A vacuum bellows of thin foil needs a sturdy piece between each end and its flange, to keep the foil away from the fitter's claws and spanners. We need 1,200 a year.

Measure from the floor of the flange's socket. The socket is 108 mm H8 across and 4.5 mm deep, with a 0.4 mm corner radius. The bellows ends in a plain neck of 0.2 mm stainless foil, 104 ± 0.1 mm outside. Its edge lies 17 mm from the floor, and its first fold rises at 27.6 mm. Behind the flange, the claws reach in to 115 mm across.

There is high vacuum inside and air outside. Both joints must be leak-tight with no gas trapped towards the vacuum; tools can reach them through the flange's 100 mm bore, which may not be narrowed. The bellows pulls with up to 330 N, and the line is baked at 150 °C.

Foil this thin can't be welded across a loose fit, so the cuff's mouth is shaped for pressing the neck outwards first. The throat is 104.2 mm, which lets the neck in with 0.1 to 0.35 mm of play for a roller expander to close. Behind it a 1 mm cone opens to the 104.6 mm bore. The foil's edge is rolled onto the cone and laser welded at its wide end, 17 mm from the seat, on the vacuum side.

A round-edged lip, 109.5 mm across, stiffens the mouth against the expander and stays inside the claws' 115 mm. Behind it are a notch and a low band. The notch leaves a wall of about 1.3 mm, where 330 N makes less than 1 MPa. The mouth's inner edge is rounded to 0.5 mm, since the neck bears on it.

The other end is 107.9 mm, a slip fit, with a 0.5 mm chamfer to clear the socket's corner. It is turned from 304L tube, 114.3 mm across with an 8.56 mm wall, with seat, outside and throat in one chucking. That leaves 2.4 mm a side to turn off at the lip and 3.5 mm in the throat, enough for the tube's own tolerances.

CAD program (build123d, mm):

```python
"""Cuff. Seat on z = 0, lip and mouth up."""

from build123d import *

LENGTH = 130  # of the whole bellows, between the sealing faces of its two flanges
CORNER_R = 0.4  # turned inside corners
SOCKET_D = 108  # takes the cuff
SEAT_Z = 7.5  # from a flange's sealing face to the floor of its socket
FOLDS, PITCH = 9, 7
NECK_D = 104
NECK_L = 9  # plain tube beyond each end fold, as trimmed; its end lies in the cuff
BELLOWS_L = FOLDS * PITCH + 2 * NECK_L
SOCKET_PLAY, NECK_PLAY = 0.1, 0.2  # in the socket, and round the neck until it is expanded
CUFF_D = SOCKET_D - SOCKET_PLAY
CUFF_BORE = 104.6
SPAN = 72.5  # between the lips of the cuffs
CUFF_L = (LENGTH - SPAN) / 2 - SEAT_Z  # from its seat to the face of the lip
LEAD_IN = 0.5  # clears the socket's corner
LIP_D = 109.5
LIP_R = 0.5  # the round-edged lip stiffens the mouth against the expander
LIP_X = LIP_D / 2 - LIP_R  # radius to the centre of that edge
RELIEF_D, RELIEF_W = 106.2, 2  # notch behind the lip
BAND_D, BAND_W = 108.6, 1.5  # low sloping band behind the relief
THROAT_D, MOUTH_R = NECK_D + NECK_PLAY, 0.5  # takes the neck, and bears it on a round edge
CONE_L = 1  # from throat to bore: the foil's end is rolled out onto this cone
WELD_Z = (LENGTH - BELLOWS_L) / 2 - SEAT_Z  # from the seat to the foil's edge, at the cone's wide end

relief_z = CUFF_L - 2 * LIP_R
band_z = relief_z - RELIEF_W
with BuildPart() as cuff:
    with BuildSketch(Plane.XZ) as section:
        Polygon(
            (CUFF_BORE / 2, 0), (CUFF_D / 2, 0), (CUFF_D / 2, band_z - BAND_W), (BAND_D / 2, band_z),
            (RELIEF_D / 2, relief_z), (LIP_X, relief_z), (LIP_X, CUFF_L),
            (THROAT_D / 2, CUFF_L), (THROAT_D / 2, WELD_Z + CONE_L), (CUFF_BORE / 2, WELD_Z),
            align=None,
        )
        chamfer(section.vertices().sort_by_distance((CUFF_D / 2, 0))[0], LEAD_IN)
        fillet(section.vertices().sort_by_distance((THROAT_D / 2, CUFF_L))[0], MOUTH_R)
        fillet(section.vertices().sort_by_distance((RELIEF_D / 2, relief_z))[0], CORNER_R)
        with Locations((LIP_X, CUFF_L - LIP_R)):
            Circle(LIP_R)
    revolve(axis=Axis.Z)

result = cuff.part
```
